The elbow of a robot arm turns in a fork. This part ties the reducer's output to the fork's right cheek and carries all of the joint's drive torque, 1,700 N m at peak, in both directions.

Heights run outward from the reducer's output face.

- Reducer output: a 60 mm centring recess, 5 deep; nine M10 threads on a 92 circle, with screws tightened to 40 kN.
- Aluminium cheek: inner face at 3; 128 mm bore; recess floor at 19, with twelve M8 threads on a 154 circle, the first at 15°, for 17 kN each.
- The recess is 178 mm in diameter and opens at height 34 under a domed cover, which leaves another 20 mm free for screw heads.
- The part goes in from outside, after the reducer.
- Fresh grease must enter the reducer through it, from an M8 plug.

Both joints hold by friction. The reducer's screws give 9 x 40 x 0.15 x 0.046 = 2.5 kN m and the cheek's 12 x 17 x 0.15 x 0.077 = 2.4 kN m, both above 1.7.

The screw heads choose the material. An M10 head at 40 kN presses on about 106 mm², which is 380 MPa. Cast aluminium would yield under it; ductile iron bears it.

The shape is a cup. A 10 mm web lies on the reducer, with a 60 mm spigot 4 mm high. A wall of about 7 mm rises through the cheek's bore to a flange 176 mm across and 10 thick. The cup's 114 mm opening leaves 3 mm beside the M10 heads.

The flange's top lies at 29 and its screw heads end at 37, under the cover's dome. The web has the M8 grease inlet 19 mm off centre, and a 20 mm centre hole for a bought cap.

The cup is cast near its shape, then turned on its fits and drilled.

The part in CadQuery (millimetres):

```python
"""J3 hub."""

import cadquery as cq

LEAD_IN = 0.5
PILOT_PLAY = 0.12  # on large spigots, whose seats are milled round and not bored
CLEARANCE = {3: 3.4, 4: 4.5, 5: 5.5, 6: 6.6, 8: 9, 10: 11, 12: 13.5, 16: 18}
PORT = 8

# The reducer's output
output_pcd, output_screws, output_screw = 92, 9, 10
OUTPUT_PILOT = 60

barrel = 143  # half the length of the link between the cheeks
output = barrel - 2

# How the hub sits in its cheek
floor = 160  # of the recess for its flange
mount_pilot = 128
flange, flange_t = 176, 10
pcd, screws, screw = 154, 12, 8

HUB_INLET = [(19, 0)]
HUB_WEB, HUB_WALL, GREASE_CAP = 10, 7, (20, 4)

# z = 0 lies on the reducer's carrier.
neck = floor - output
top = neck + flange_t
pilot = (mount_pilot - PILOT_PLAY) / 2
cup = mount_pilot / 2 - HUB_WALL

spigot = (
    cq.Workplane("XY", origin=(0, 0, -4))
    .circle(OUTPUT_PILOT / 2 - 0.01)
    .extrude(4)
    .faces("<Z").edges().chamfer(LEAD_IN)
)
rim = (
    cq.Workplane("XY", origin=(0, 0, neck))
    .circle(flange / 2)
    .extrude(flange_t)
    .faces("|Z").edges().chamfer(LEAD_IN)
)
hub = (
    cq.Workplane("XY")
    .circle(pilot)
    .extrude(neck)
    .faces("<Z").edges().chamfer(LEAD_IN)
    .union(spigot)
    .union(rim)
)

# The cup, and the opening for the grease cap in its web
hub = hub.cut(cq.Workplane("XY", origin=(0, 0, HUB_WEB)).circle(cup).extrude(top))
hub = hub.cut(cq.Workplane("XY", origin=(0, 0, -5)).circle(GREASE_CAP[0] / 2).extrude(top))
hub = hub.faces("|Z").edges(cq.selectors.RadiusNthSelector(0)).chamfer(LEAD_IN)
hub = hub.faces(">Z").edges(cq.selectors.RadiusNthSelector(0)).chamfer(LEAD_IN)

# Screw holes and the grease inlet
web = cq.Workplane("XY", origin=(0, 0, HUB_WEB))
result = (
    hub.copyWorkplane(web)
    .polarArray(output_pcd / 2, 0, 360, output_screws)
    .hole(CLEARANCE[output_screw])
    .copyWorkplane(cq.Workplane("XY", origin=(0, 0, top)))
    .polarArray(pcd / 2, 180 / screws, 360, screws)
    .hole(CLEARANCE[screw])
    .copyWorkplane(web)
    .pushPoints(HUB_INLET)
    .hole(PORT)
)
```
